We need the loose ring of a trailing end stop, which lets a robot's column turn more than once round. It turns on a 268 mm spigot and rests on a flat seat, our datum.

A dog with a 45 x 40 mm foot stands on the ring at radius 168. A shoe hangs below it, centred on the same angle, between radii 151 and 200 and up to 25° to each side. The column's lug pushes the dog 46 mm above the seat. The shoe then meets a buffer at radius 176, 43 mm below the seat, with up to 128 kN in a crash.

At that moment a cast anvil begins 50° from the dog, with its top 3 mm below the seat. The lug sweeps 28 mm above the seat. The end of the reducer's case turns with it, 26 mm above the seat and out to radius 142. Cables roll outside radius 210. Make 1,500 a year, for greased indoor use.

The push and the buffer's answer act about 90 mm apart in height, so a crash tries to tip the ring as well as turn it. That shapes the plate.

It is cut from 25 mm S355, which leaves 3 mm under the sweeping lug, but would leave only 1 mm under the reducer's case. That is too little: rolled plate can come more than 1 mm over its thickness, and a tipping ring would strike the case before the lug. So the top has a step, turned down to 22 mm above the seat from the bore out to radius 144. That leaves 4 mm under the case, however thick the plate comes, and stops short of the dog, which begins at 145.5 mm. S355 also welds well to the dog and the shoe. The bore is 269 mm, so the ring turns freely on its spigot with 0.5 mm to each side.

Over 54° to each side of the dog the outside radius is 205 mm. That covers the whole shoe, with 5 mm beyond its edge for a weld. It also runs on over the anvil, which starts at 50°, so a tipping ring lands on the anvil's top after 3 mm.

The far side carries neither dog nor shoe and only keeps the ring round its spigot. There it narrows to 316 mm outside, a band of 23.5 mm. Straight flanks join the two widths. The outline is flat throughout, so laser cutting makes the whole piece but for the turned step.

The part in build123d (millimetres):

```python
"""Stop ring."""

import math
from build123d import *

def polar(r, angle):
    return r * math.cos(math.radians(angle)), r * math.sin(math.radians(angle))


def prism(sketch, z0, z1, on=Plane.XY, mode=Mode.ADD):
    extrude(on.offset(z0) * sketch, z1 - z0, dir=on.z_dir, mode=mode)


RING_SPIGOT = 268
STOP_PLATE = 25
STOP_RING, STOP_RING_WIDE, STOP_RING_ARC = 316, 410, 54  # it is wider over the shoe
CASE_STEP, CASE_STEP_FLOOR = 288, 22  # diameter and height of the turned step under the reducer's case


def stop_ring_blank():
    wide, narrow = STOP_RING_WIDE / 2, STOP_RING / 2
    blend = STOP_RING_ARC + math.degrees(math.acos(narrow / wide))
    with BuildSketch() as blank:
        with BuildLine():
            ThreePointArc(polar(wide, -STOP_RING_ARC), (wide, 0), polar(wide, STOP_RING_ARC))
            ThreePointArc(polar(narrow, blend), (-narrow, 0), polar(narrow, -blend))
            for side in (-1, 1):
                Line(polar(wide, side * STOP_RING_ARC), polar(narrow, side * blend))
        make_face()
        Circle(RING_SPIGOT / 2 + 0.5, mode=Mode.SUBTRACT)
    return blank.sketch


with BuildPart() as stop:
    prism(stop_ring_blank(), 0, STOP_PLATE)
    with Locations((0, 0, CASE_STEP_FLOOR)):
        Cylinder(CASE_STEP / 2, STOP_PLATE, align=(Align.CENTER, Align.CENTER, Align.MIN), mode=Mode.SUBTRACT)

result = stop.part
```
